Job: join the spinning bell of a direct-drive lift motor to its two bearings, and centre the propeller on it. The propeller is screwed to the bell, so drive torque does not pass through this part. It carries up to 353 N of upward thrust and the propeller's side loads, at up to 2,600 rpm.

Heights from the lower face of the lower bearing:
- bearings 6002 (15 mm bore, 9 wide) at 0 to 9 and 27 to 36, with a spacer between their inner rings
- bell from 36 to 51, bore 14.975
- propeller hub on the bell's top at 51, with a central recess 20 mm across and 4.5 deep
- a retaining washer, 19.5 across with a 6.6 hole, presses on the lower inner ring at 0

Outdoor use in salt air. 400 a year.

Thrust lifts the bell, so the shaft needs a shoulder above it. I give it a head 19.96 mm across and 4 mm high that lies on the bell. The same head fits the hub's recess and centres the propeller, with 0.5 mm left above it.

Below the head one diameter serves everything: 15.005 mm, within k5 for the bearings and 0.03 mm over the bell's bore for a press fit. A plain stem can be ground in one pass, so bearings and bell share one axis.

The foot ends 0.4 mm above the lower bearing's face. The washer therefore clamps the rings, spacer and bell against the head, and never bottoms on the shaft. An M6 thread, 12 mm deep, takes its screw.

Stainless 420, turned and then ground, is hard enough for pressed bearing seats. It resists salt air only moderately, so it should be looked over for rust at service.

The model, in CadQuery:

```python
"""Motor shaft. Its head lies on the bell and centres the propeller hub. z = 0 lies 41 mm below the lower face of the lower bearing."""

import math
import cadquery as cq


def tand(angle):
    return math.tan(math.radians(angle))


LEAD_IN = 0.5
BEARING_D = 15
BEARING_ZS = (41, 68)
BELL_TOP = 92
SPIGOT_D = 20
SPIGOT_H = 4


def turned(*points):
    """A piece of revolution about z from its half section (radius, z)."""
    return cq.Workplane("XZ").polyline(points).close().revolve(360, (0, 0), (0, 1))


TAP_PITCH = {3: 0.5, 4: 0.7, 5: 0.8, 6: 1}


def tap_drill_depth(d, depth):
    """How deep the full diameter of the tap drill goes under a blind thread."""
    return depth + 3 * TAP_PITCH[d]


def tapped_hole(d, depth):
    """The room of a blind tapped hole under z = 0, with the drill's point."""
    core, floor = (d - TAP_PITCH[d]) / 2, -tap_drill_depth(d, depth)
    return turned((0, 0), (0, floor - core * tand(20)), (core, floor), (core, -depth), (d / 2, -depth), (d / 2, 0))


SHAFT_D, SHAFT_FOOT, SHAFT_THREAD = BEARING_D + 0.005, BEARING_ZS[0] + 0.4, 12  # k5 for the bearings

r, head, top = SHAFT_D / 2, SPIGOT_D / 2 - 0.02, BELL_TOP + SPIGOT_H
shaft = turned(
    (0, SHAFT_FOOT),
    (r - LEAD_IN, SHAFT_FOOT),
    (r, SHAFT_FOOT + 1),
    (r, BELL_TOP),
    (head, BELL_TOP),
    (head, top - LEAD_IN),
    (head - LEAD_IN, top),
    (0, top),
).cut(
    tapped_hole(6, SHAFT_THREAD)
    .rotate((0, 0, 0), (1, 0, 0), 180)
    .translate((0, 0, SHAFT_FOOT))
)

result = shaft
```
